The air hose of a home-therapy glove ends in a plug that the user, or a helper with one free hand, pushes into the pump unit and turns.

- Hose: silicone, 4 mm bore, 7 mm outside.
- Port: 7.5 mm smooth bore, 15 mm deep, with bayonet slots for two opposite 2 mm pins. Locked, the pins lie 3 mm inside the port's face, and measure 10.3 mm across their tips.
- Air at +105 kPa pushes the plug out with 4.6 N (44 mm² of bore); suction reaches -55 kPa. It must seal both ways.
- Flow: up to 45 cm³ in a second.
- It is plugged in and out daily, and must come out quickly if the hand is to be freed.
- A worn seal should be replaceable.
- 20,000 a year.

One ABS moulding carries everything: barb, grip, bayonet pins and seal groove.

The nose is 7.3 mm across and 12 mm long, 0.1 mm clear of the port all round. A bought 5 × 1.5 O-ring sits in a groove with a 5 mm floor. Between floor and port there are 1.25 mm for its 1.5 mm cord, a squeeze of 17%, which seals against pressure and suction. The nose's tip is chamfered to enter the port.

The last grip ring stands 0.5 mm back from the port's face, to leave room for the 0.5 mm round between it and the nose. With the ring right at the face, this round would meet the edge of the port and stop the plug 0.2 mm short, so the pins would reach only 2.8 mm inside, not the 3 mm at which they lock. The ring therefore begins at X = 11.5, and the round ends at the port's face.

Each pin is 2 mm thick, so 4.6 N shears the pair with 0.7 MPa.

The grip is four rings of 13 mm on the 7.3 mm core. They give fingers a hold, and avoid a solid 13 mm body that would have walls over 5 mm thick and sink.

The hose goes on a 4.8 mm barb. A 2.2 mm hole runs right through and leaves 1.3 mm of wall under the O-ring. It is moulded by a core pin from each end, and the mould splits along the axis and the pins.

The model, in CadQuery:

```python
"""Hose plug. X runs along it toward the pump unit: the grip begins at X = 0, and the port's face is at X = 14."""

import cadquery as cq

ROOT_R = 0.5
BARB_D, BARB_ROOT, BARB_L, AIR_BORE = 4.8, 4.1, 7, 2.2
PLUG_GRIP_D, PLUG_GRIP_L, PLUG_NOSE_D, PLUG_NOSE_L = 13, 14, 7.3, 12
ORING_BORE = 5
ORING_X = 22


def turned(profile, root=0):
    """A solid about X from its (x, diameter) corners; the square inside ones are rounded by root, or as far as their step allows."""
    corners = [cq.Vector(x, d / 2) for x, d in profile]
    start, end = cq.Vector(profile[0][0], 0), cq.Vector(profile[-1][0], 0)
    half = cq.Sketch().polygon([start, *corners, end, start])
    for before, corner, after in zip(corners, corners[1:], corners[2:]):
        if root and (corner - before).normalized().cross((after - corner).normalized()).z > 0.9:
            step = min((corner - before).Length, (after - corner).Length)
            nearest = cq.selectors.NearestToPointSelector(corner.toTuple())
            half = half.vertices(nearest).fillet(min(root, 0.8 * step)).reset()
    return cq.Workplane("XY").placeSketch(half).revolve(360, (0, 0, 0), (1, 0, 0))


def barb(x, way=1):
    """The corners of a barb for a 4 mm bore that begins at x."""
    return [(x + way * reach, d) for reach, d in ((0, BARB_ROOT), (3.5, BARB_ROOT), (3.5, BARB_D), (4, BARB_D), (BARB_L, BARB_ROOT))][::way]


PLUG_MIDDLE = (PLUG_GRIP_L + PLUG_NOSE_L - BARB_L) / 2


def plug_bore(reach):
    return turned([(PLUG_MIDDLE + x, AIR_BORE + abs(x) / 100) for x in (-reach, 0, reach)])


nose = PLUG_GRIP_L + PLUG_NOSE_L
# The last ring stands back, so that the round before it ends at the port's face
grip = [corner for x in (0, 4, 8, 11.5) for corner in ((x, PLUG_NOSE_D), (x + 0.1, PLUG_GRIP_D), (x + 1.9, PLUG_GRIP_D), (x + 2, PLUG_NOSE_D))]
groove = [(ORING_X - 1, PLUG_NOSE_D), (ORING_X - 1, ORING_BORE), (ORING_X + 1, ORING_BORE), (ORING_X + 1, PLUG_NOSE_D)]
# bayonet pins
pins = (
    cq.Workplane("XZ", origin=(PLUG_GRIP_L + 3, 0, 0))
    .circle(1)
    .extrude((PLUG_NOSE_D + 3) / 2, both=True)
)

result = (
    turned([*barb(0, -1), *grip, *groove, (nose - 0.8, PLUG_NOSE_D), (nose, PLUG_NOSE_D - 1.6)], ROOT_R)
    .union(pins)
    .cut(plug_bore(nose))
)
```
